- Closes the mouth of a lifting hook so that a slack sling cannot slip out. The sling pushes it inward to enter.
- Datum: the axis of an M4 screw through the hook's lug, which is 14.6 mm thick.
- Shut, its end rests on the inside of the hook's tip, 60 mm along and 8 mm to the outer side of the screw.
- It swings inward by about 63 degrees. The tip is 48 mm from the screw, and a 35 mm bar must then pass between them.
- A torsion spring sits round the screw, 11.2 mm outside diameter. One leg presses the latch outward, 40 mm from the screw.
- A slack sling may lean on it with 100 N. It carries none of the hoisted load.
- Rain, dust and rough handling.
- 12,000 a year, for two hooks in each hoist.

What the latch needs is stiffness for little metal, and a hollow for the spring. A channel gives both: 1.5 mm DC01, pierced and blanked flat, folded over a mandrel, then painted.

It is 18.2 mm wide outside and 15.2 mm inside, 0.3 mm clear of the lug on each side. The web's outer face lies 8.2 mm from the screw. That leaves about 1 mm round the spring's coil inside, and when the latch is open, 48.3 - 8.2 = 40 mm for the bar. The web also gives the spring's leg a flat to press on and meets the hook's tip at its far end.

The cheeks are deep and rounded about the 4.2 mm screw holes. Toward the tip they taper to 4 mm, which keeps the open latch slim. With 100 N at mid-length the bending moment is 100 x 60 / 4 = 1,500 N·mm, and the channel sees about 30 MPa there. The peak is 35 mm from the screw, where the cheeks have dropped to 6 mm: the moment is still 50 x 25 = 1,250 N·mm, on a section modulus of about 26 mm³, which gives about 50 MPa. DC01 yields at 140 MPa or more, so it holds.

The model, in FreeCAD:

```python
"""Latch. A channel along x, about its screw."""

import FreeCAD as App
import Part
from FreeCAD import Vector

CLEAR = {3: 3.1, 4: 4.2, 5: 5.5, 6: 6.6, 12: 12.2}  # holes for rivets, screws and pins
LATCH_HOLE = CLEAR[4]
LATCH_T = 1.5
LATCH_W = 18.2
LATCH_WEB = 8.2
LATCH_CHEEK = [(-6.5, 6.5, 6.4), (4.5, 6.5, 6), (11, 1, 6), (30, 0.5, 4), (34, -2, 3), (60, -4.2, 0.8)]


def upright_edges(shape, x, y):
    return [e for e in shape.Edges if all(abs(v.X - x) < 1e-5 and abs(v.Y - y) < 1e-5 for v in e.Vertexes)]


def long_edges(shape, y):
    return [
        e
        for e in shape.Edges
        if all(abs(v.Y - y) < 1e-5 for v in e.Vertexes) and abs(e.tangentAt(e.FirstParameter).x) > 0.999
    ]


(x0, *_), (x1, *_) = LATCH_CHEEK[0], LATCH_CHEEK[-1]
outline = [(x0, -LATCH_WEB), *[(x, y) for x, y, _ in LATCH_CHEEK], (x1, -LATCH_WEB), (x0, -LATCH_WEB)]
profile = Part.makePolygon([Vector(x, y, -LATCH_W / 2) for x, y in outline])
latch = Part.Face(profile).extrude(Vector(0, 0, LATCH_W))
for x, y, r in LATCH_CHEEK:
    latch = latch.makeFillet(r, upright_edges(latch, x, y))
latch = latch.makeFillet(2 * LATCH_T, long_edges(latch, -LATCH_WEB))

channel = Part.makeBox(140, 40, LATCH_W - 2 * LATCH_T, Vector(-70, LATCH_T - LATCH_WEB, LATCH_T - LATCH_W / 2))
channel = channel.makeFillet(LATCH_T, long_edges(channel, LATCH_T - LATCH_WEB))
screw = Part.makeCylinder(LATCH_HOLE / 2, 2 * LATCH_W, Vector(0, 0, -LATCH_W))

result = latch.cut(channel).cut(screw)
Part.show(result)
```
